This panel closes the back of a camera head and feeds outside air to its computer's fan (11 m³/h); 50 a year. From the tilt axis in the hub's face (x forward, y up, z outward, mm), it fills the shell's outline behind x −127: y −83 to 90, z 16 to 95, corners R41 above and R14 below. It stands on a tray at z 16 with M5 holes at x −120, y −72, 14 and 56, and slides in from behind over the 40 mm square fan, centred at (−75.5, −23), whose inlet is at z 50.6 with screw heads 2.4 higher; two USB stacks and a network jack face it at y −43, −25 and −6.2, from z 24.6 up to 40.6, and an antenna socket must be held at (−116, 75, 36), pointing up.

Panel, air duct and antenna shelf can be one PETG piece if it is printed on its outer face, with everything else standing on it. The wall is 3 mm. Three feet, 7 mm high, take the M5 screws down into the tray.

Seven slots of 30 x 3.5 mm admit the air. Together they open about 720 mm², so the fan's 11 m³/h enters at about 4 m/s. A duct with 2 mm walls leads from them over the fan, and its far end slants at 45° so that it prints without support.

The duct must slide over the fan's screw heads, so its far end stays 3 mm above the frame. That slit lets in a little warm air. Windows with 0.5 mm to spare surround the three jacks. The antenna's shelf is 3 mm thick on two gussets, because the antenna is a lever in the user's hand.

The model, in build123d:

```python
"""Rear panel."""

import functools
import math
from collections import namedtuple
from build123d import *

UP = (Align.CENTER, Align.CENTER, Align.MIN)
CUT = Mode.SUBTRACT
CENTRE = (0, 0)


def polar(radius, angle, about=CENTRE):
    return about[0] + radius * math.cos(math.radians(angle)), about[1] + radius * math.sin(math.radians(angle))


PLAY = 0.3  # between printed pieces that slip together
Screw = namedtuple("Screw", "d length pilot clear pocket bridge")  # bridge: the step of a seat that is printed over its pocket
M5 = Screw(5, 20, 4, 5.5, 10.5, 0.4)  # thread-forming screws for plastic
BOSS_D = 12
BOARD_T = 1.6
HEAD_REAR, HEAD_FRONT, HEAD_BOTTOM, HEAD_SHOULDER, HEAD_THROAT, FLANGE_X = -130, 30, -83, 31, -38.5, -37
LENS_Y, LENS_Z, HEAD_CROWN = 49, 54, 41  # the crown is rounded about the optical axis
HEAD_TOP, HEAD_W = LENS_Y + HEAD_CROWN, LENS_Z + HEAD_CROWN
HEAD_CHIN, SHOULDER_R, THROAT_R, HEAD_EDGE, HEAD_WALL, TROUGH_R = 14, 30, 13, 1.2, 3, 37.5
TRAY_H = 16
FOOT_T = 7
REAR_SCREWS = [(-120, -72), (-120, 14), (-120, 56)]
RELEASE_TURN, NOTCH_W, NOTCH_L = 31, 17, 16
ADAPTER_FLANGE = 65
COMPUTER_AT = (-84, -24)
COMPUTER_POST = 8
COMPUTER_STANDOFF = 15
COMPUTER_PORTS = [(-19, 14.5, 16), (-1, 14.5, 16), (17.8, 16, 13.5)]  # two USB stacks and Ethernet: place, width, height
COMPUTER_Z = COMPUTER_POST + COMPUTER_STANDOFF
COOLER_AT = (8.5, 1)
COOLER = (55, 40, 16)
FAN_S = 40
FAN_T = 10
FAN_AT, FAN_Z = (COMPUTER_AT[0] + COOLER_AT[0], COMPUTER_AT[1] + COOLER_AT[1]), COMPUTER_Z + BOARD_T + COOLER[2]
DUCT_WALL, DUCT_FLOOR, DUCT_ROOF, DUCT_GAP = 2, 48, 85, 0.6  # leads outside air to the fan
VENT_L = 30
VENT_W = 3.5
VENT_STEP = 5.5
VENT_Z = 66
ANTENNA_X = -116
ANTENNA_Z = 36
SHELF_Y = 75
SHELF_T = 3
SMA_D = 6.35


def rounds(places, d, z0, z1, mode=Mode.ADD):
    """Upright bosses, or with CUT holes, from z0 to z1."""
    with Locations(*[(x, y, z0) for x, y in places]):
        Cylinder(d / 2, z1 - z0, align=UP, mode=mode)


def block(xs, ys, zs, mode=Mode.ADD):
    """A box between two values of x, of y and of z."""
    with Locations((sum(xs) / 2, sum(ys) / 2, sum(zs) / 2)):
        Box(abs(xs[1] - xs[0]), abs(ys[1] - ys[0]), abs(zs[1] - zs[0]), mode=mode)


def teardrop(plane, d, length):
    """A lying hole along the plane's normal, with a blunt point toward its x, so that it prints without support."""
    r, crown = d / 2, d / 2 + 0.4
    with BuildSketch(plane) as hole:
        Circle(r)
        Polygon(CENTRE, polar(r, -45), (crown, crown - r * math.sqrt(2)), (crown, r * math.sqrt(2) - crown), polar(r, 45), align=None)
    extrude(hole.sketch, amount=length, mode=CUT)


def head_side(inset):
    """The head seen from the side, drawn in at the rear and along the stepped front."""
    rear, front, flange, shoulder = HEAD_REAR + inset, HEAD_FRONT - inset, HEAD_THROAT - inset, HEAD_SHOULDER - inset
    with BuildPart() as prism:
        with BuildSketch() as side:
            Polygon((rear, HEAD_BOTTOM - 1), (front, HEAD_BOTTOM - 1), (front, shoulder), (flange, shoulder), (flange, HEAD_TOP + 1), (rear, HEAD_TOP + 1), align=None)
            fillet(side.vertices().sort_by_distance((front, shoulder, 0))[0], SHOULDER_R - inset)
            fillet(side.vertices().sort_by_distance((flange, shoulder, 0))[0], THROAT_R + inset)
        extrude(amount=HEAD_W + 1, both=True)
    return prism.part


def head_section(inset, floor):
    """The head seen along the lens, drawn in all round."""
    bottom, top, near = HEAD_BOTTOM + inset, HEAD_TOP - inset, HEAD_W - inset
    with BuildPart() as prism:
        with BuildSketch(Plane.YZ) as across:
            Polygon((bottom, floor), (top, floor), (top, near), (bottom, near), align=None)
            fillet(across.vertices().sort_by_distance((top, near, 0))[0], HEAD_CROWN - inset)
            fillet(across.vertices().sort_by_distance((bottom, near, 0))[0], HEAD_CHIN - inset)
        extrude(amount=1 - HEAD_REAR, both=True)
    return prism.part


def about_lens(d, x0, x1, mode=Mode.ADD):
    """A cylinder on the optical axis."""
    with Locations(Plane((x0, LENS_Y, LENS_Z), z_dir=(1, 0, 0))):
        Cylinder(d / 2, x1 - x0, align=UP, mode=mode)


@functools.cache
def head_skin():
    """The head's outer shape, from which chassis, panels and shell are cut."""
    with BuildPart() as skin:
        add(head_section(0, 0))
        add(head_side(0), mode=Mode.INTERSECT)
        ends = [face for face in skin.faces() if abs(face.normal_at().Z) < 1e-6 and HEAD_BOTTOM + 1 < face.center().Y < HEAD_TOP - 1]
        edges = [edge for face in ends for edge in face.edges()]
        chamfer([edge for edge in edges if edges.count(edge) == 1] + [edge for edge in skin.edges().group_by(Axis.Z)[0] if edge not in edges], HEAD_EDGE)
        about_lens(2 * TROUGH_R, HEAD_THROAT, HEAD_FRONT, CUT)
        with Locations(Pos(FLANGE_X, LENS_Y, LENS_Z) * Rot(RELEASE_TURN, 0, 0) * Pos(0, ADAPTER_FLANGE / 2 - 3, 0)):  # notch over the lens release
            Wedge(NOTCH_L - 8, 14, NOTCH_W, -14, 0, NOTCH_L - 8, NOTCH_W, align=(Align.MAX, Align.MIN, Align.CENTER), mode=CUT)
    return skin.part


def panel_feet(screws, wall):
    """Feet on a panel's inside, which are screwed down on the chassis."""
    for x, y in screws:
        rounds([(x, y)], BOSS_D - 1, TRAY_H, TRAY_H + FOOT_T)
        block((x, wall), (y - (BOSS_D - 1) / 2, y + (BOSS_D - 1) / 2), (TRAY_H, TRAY_H + FOOT_T))
    rounds(screws, M5.clear, TRAY_H, TRAY_H + FOOT_T, CUT)


def vents(x, y, count):
    """A row of slots about y, through the wall that begins at x."""
    with BuildSketch(Plane.YZ.offset(x)) as slots:
        with Locations((y, VENT_Z)):
            with GridLocations(VENT_STEP, 0, count, 1):
                SlotOverall(VENT_L, VENT_W, rotation=90)
    extrude(slots.sketch, amount=HEAD_WALL, mode=CUT)


inner, deck = HEAD_REAR + HEAD_WALL, COMPUTER_Z + BOARD_T
with BuildPart() as panel:
    add(head_skin())
    split(bisect_by=Plane.YZ.offset(inner), keep=Keep.BOTTOM)
    split(bisect_by=Plane.XY.offset(TRAY_H))
    panel_feet(REAR_SCREWS, inner)
    block((inner, ANTENNA_X + SMA_D), (SHELF_Y - SHELF_T, SHELF_Y), (ANTENNA_Z - 8, ANTENNA_Z + 8))  # shelf for the antenna's socket
    for z in (ANTENNA_Z - 8, ANTENNA_Z + 8 - SHELF_T):  # its two gussets
        with BuildSketch(Plane.XY.offset(z)):
            Polygon((inner, SHELF_Y - SHELF_T), (inner, SHELF_Y - SHELF_T - 10), (ANTENNA_X + SMA_D, SHELF_Y - SHELF_T), align=None)
        extrude(amount=SHELF_T)
    teardrop(Plane((ANTENNA_X, SHELF_Y - SHELF_T, ANTENNA_Z), (1, 0, 0), (0, 1, 0)), SMA_D + PLAY, SHELF_T)
    for y, width, height in COMPUTER_PORTS:
        block((HEAD_REAR, inner), (COMPUTER_AT[1] + y - width / 2 - 0.5, COMPUTER_AT[1] + y + width / 2 + 0.5), (deck - 0.5, deck + height + 0.5), CUT)
    # duct that reaches over the fan, so that it draws mostly outside air; its slanted end prints without support
    half, lip, ceiling = FAN_S / 2 + DUCT_GAP, FAN_Z + FAN_T + 3, DUCT_ROOF - DUCT_WALL
    mouth, end, nose = FAN_AT[0] - half, FAN_AT[0] + half, FAN_AT[0] + half + 1.5 * DUCT_WALL
    with BuildSketch(Plane.XZ.offset(-FAN_AT[1])):
        Polygon((inner, DUCT_FLOOR), (nose, DUCT_FLOOR), (nose, lip), (nose - DUCT_ROOF + lip, DUCT_ROOF), (inner, DUCT_ROOF), align=None)
    extrude(amount=half + DUCT_WALL, both=True)
    with BuildSketch(Plane.XZ.offset(-FAN_AT[1])):
        Polygon((inner, DUCT_FLOOR + DUCT_WALL), (mouth, DUCT_FLOOR + DUCT_WALL), (mouth, DUCT_FLOOR), (nose, DUCT_FLOOR), (nose, lip), (end, lip),
                (end - ceiling + lip, ceiling), (inner, ceiling), align=None)
    extrude(amount=half, both=True, mode=CUT)
    vents(HEAD_REAR, FAN_AT[1], 7)

result = panel.part
```
